A drone's camera gimbal hangs on four hollow rubber dampers between two plates. One of these pins hangs through each damper, limits its travel and catches the gimbal if the rubber tears. Depths are from the top of the damper's upper lip, where the pin's top lies flush under a cap.
- Damper bore: 9.5 mm. The upper neck, lip and plate together, is 3.5 mm long. The underside of the lower lip is at 27 mm.
- The lower plate moves down and sideways with the gimbal; the upper one is fixed.
- After 6 mm of travel the lower lip must meet a 3 mm foam bumper, which lies on a washer at the pin's foot.
- Cap and washer are each held by an M3 x 6 screw.
- Worst load: 1.15 kg at 6 g on one pin, 68 N.
- 800 a year.

The length follows from the travel: 27 mm to the lower lip, 6 mm of gap and 3 mm of bumper make 36 mm.

The pin has two diameters. Its head, 9.8 mm across and 3.5 mm long, is pressed into the upper neck's 9.5 mm bore. It backs the rubber there, so the lip cannot fold inward and pull through the plate. Below it the shank is 6 mm, which leaves 1.75 mm all round in the lower neck, so the gimbal can move that far sideways before it touches the pin.

Both ends have an M3 thread 6 mm deep. With the thread taken out, the shank keeps 21 mm² and carries 68 N at about 3 MPa, so 6061-T6 is ample and light. It is a plain turned part, anodised, with a 0.4 mm chamfer at the foot and below the head.

The part in OpenSCAD (millimetres):

```openscad
// Damper pin. z runs up from its foot; the brief's depths run down from its top, at z = 36.

$fn = 96;

PITCH = 0.5;  // M3
LEAD_IN = 0.4;
BUSH_PRESS = 0.3;
PLATE_T = 1.5;
DAMPER_H = 20;
STRUT_THREAD = 6;
DAMPER_BORE = 9.5;
DAMPER_LIP = [18, 2];
DROP_PIN = 6;
DROP_GAP = 6;
BUMPER_T = 3;
DROP_PIN_L = DAMPER_H + 2 * (PLATE_T + DAMPER_LIP[1]) + DROP_GAP + BUMPER_T;
eps = 0.01;

// A hole down from the origin.
module drilled(d, depth) {
    translate([0, 0, -depth])
        cylinder(d = d, h = depth + eps);
}

// A blind thread, with its core hole three pitches deeper.
module tapped(d, depth) {
    drilled(d, depth);
    drilled(d - PITCH, depth + 3 * PITCH);
}

// Its head sits tight in the damper's upper neck; the lower neck moves freely round the shank.
module damper_pin_section() {
    shank = DROP_PIN / 2;
    head = (DAMPER_BORE + BUSH_PRESS) / 2;
    neck = DROP_PIN_L - DAMPER_LIP[1] - PLATE_T;
    polygon([
        [0, 0],
        [shank - LEAD_IN, 0],
        [shank, LEAD_IN],
        [shank, neck],
        [head - LEAD_IN, neck],
        [head, neck + LEAD_IN],
        [head, DROP_PIN_L],
        [0, DROP_PIN_L]
    ]);
}

difference() {
    rotate_extrude() damper_pin_section();
    translate([0, 0, DROP_PIN_L]) tapped(3, STRUT_THREAD);
    mirror([0, 0, 1]) tapped(3, STRUT_THREAD);
}
```
